For the wash pumps' case we need the half with the floor and the left wall. Measure from the middle of the case's lower front edge; the case is 150 wide and 255 deep.

Front and rear trays, 147 wide, fit inside. Their M3 threads meet the left wall 13 and 242 mm back, at heights 40, 154 and 268. The other half brings the right wall, with its inner face 73.5 out, and the roof, with its underside at 302.5. Its lip laps outside our left wall. It has M3 holes 37.5, 127.5 and 217.5 mm back, at height 293 in the lip and 11 in the right wall.

The left wall also carries a power supply (M3 threads 150 back, 131 and 209 high). The floor carries an earth bar (M4 holes 61 apart, centred 5 left and 160 back) and four M4 rubber feet. The module weighs 9.8 kg. Splashes happen. 200 a year.

Two walls at a right angle come from one blank and one bend, so this is 1.5 mm DC01, laser-cut, bent and powder coated. No tool is needed at 200 a year.

A bare floor edge would give the other half nothing to hold. The right edge therefore turns up into an 18 mm flange, just inside the right wall, with notches that relieve its ends. It takes three clinch nuts at 11 mm, and three more sit in the left wall under the lip, so both long seams are screwed from outside.

The left wall stops at 300.8 mm, 1.7 under the roof, to stay clear of the roof's bend. The lip outside it sheds water.

The feet stand 110 mm apart across and 200 along, close to the corners, and carry 9.8 × 9.81 / 4 = 24 N each on average. Press-in studs hold the earth bar, so no screw heads stand out underneath. The bar also earths this half, metal to metal, so the studs and the 70 × 9 mm of floor under the bar are masked from the powder coat.

The model, in CadQuery:

```python
"""Pump chassis. Floor and left wall; the case is two angles"""

import cadquery as cq


def grid(us, vs):
    return [(u, v) for u in us for v in vs]


def corners(du, dv, u=0, v=0):
    return grid((u - du, u + du), (v - dv, v + dv))


def around(centres, pattern):
    return [(u + a, v + b) for u, v in centres for a, b in pattern]


def row(count, pitch, middle=0):
    return [middle + pitch * (k - (count - 1) / 2) for k in range(count)]


CLEAR = {2.5: 2.9, 3: 3.4, 4: 4.5, 5: 5.5, 6: 6.6}
SHEET, BEND_R = 1.5, 1.5  # the sheet's thickness, and the radius inside its bends
CLINCH_HOLE = 4.2
STUD_HOLE = 4
FLANGE_L, FLANGE_SCREW = 18, 11
SUPPLY_SCREWS = [(-39, 0), (39, 0)]
EARTH_BAR_HOLES = grid((-30.5, 30.5), (0,))
PUMP_HALF = 75
PUMP_D = 255
PUMP_H = 304
PUMP_INNER, FACE_SET = PUMP_HALF - SHEET, 0.5
CASE_SCREW_ZS = (40, 154, 268)
CASE_SCREWS = grid((FACE_SET + SHEET + FLANGE_SCREW, PUMP_D - FACE_SET - SHEET - FLANGE_SCREW), CASE_SCREW_ZS)
SEAM_YS, FLOOR_FLANGE_YS = row(3, 90, PUMP_D / 2), (23, PUMP_D - 23)
LIP_SCREWS, FLOOR_SCREWS = (grid(SEAM_YS, (z,)) for z in (PUMP_H - FLANGE_SCREW, FLANGE_SCREW))
PUMP_FEET = corners(55, 100, 0, PUMP_D / 2)
PUMP_SUPPLY = (150, 170)
PUMP_BAR_AT = (-5, 160)


def holes(plane, offset, points, d):
    """Cutters for plain holes through the sheet that starts at offset from the plane."""
    return cq.Workplane(plane).workplane(offset=offset).pushPoints(points).circle(d / 2).extrude(SHEET)


notch = 5
bend_out = BEND_R + SHEET
wall_top = PUMP_H - SHEET - BEND_R - 0.2
floor_end = PUMP_INNER - 0.2
flange_y0, flange_y1 = FLOOR_FLANGE_YS

# Left wall and floor
chassis = (
    cq.Workplane("XZ")
    .moveTo(-PUMP_HALF, wall_top)
    .lineTo(-PUMP_HALF, bend_out)
    .tangentArcPoint((bend_out, -bend_out))
    .lineTo(floor_end, 0)
    .lineTo(floor_end, SHEET)
    .lineTo(-PUMP_HALF + bend_out, SHEET)
    .tangentArcPoint((-BEND_R, BEND_R))
    .lineTo(-PUMP_HALF + SHEET, wall_top)
    .close()
    .extrude(-PUMP_D)
)

# Floor flange, between its relief notches
chassis = chassis.cut(
    cq.Workplane("XY")
    .box(notch, flange_y1 - flange_y0 + 4, SHEET, centered=False)
    .translate((PUMP_INNER - notch, flange_y0 - 2, 0))
)
flange = (
    cq.Workplane("XZ", origin=(0, flange_y0, 0))
    .moveTo(PUMP_INNER - notch, 0)
    .lineTo(PUMP_INNER - bend_out, 0)
    .tangentArcPoint((bend_out, bend_out))
    .lineTo(PUMP_INNER, FLANGE_L)
    .lineTo(PUMP_INNER - SHEET, FLANGE_L)
    .lineTo(PUMP_INNER - SHEET, bend_out)
    .tangentArcPoint((-BEND_R, -BEND_R))
    .lineTo(PUMP_INNER - notch, SHEET)
    .close()
    .extrude(-(flange_y1 - flange_y0))
)
chassis = chassis.union(flange)

# Holes
supply_holes = [(PUMP_SUPPLY[0], PUMP_SUPPLY[1] + u) for u, _ in SUPPLY_SCREWS]
chassis = (
    chassis
    .cut(holes("YZ", -PUMP_HALF, CASE_SCREWS + supply_holes, CLEAR[3]))
    .cut(holes("YZ", -PUMP_HALF, LIP_SCREWS, CLINCH_HOLE))
    .cut(holes("YZ", PUMP_INNER - SHEET, FLOOR_SCREWS, CLINCH_HOLE))
    .cut(holes("XY", 0, PUMP_FEET, CLEAR[4]))
    .cut(holes("XY", 0, around([PUMP_BAR_AT], EARTH_BAR_HOLES), STUD_HOLE))
)

result = chassis
```
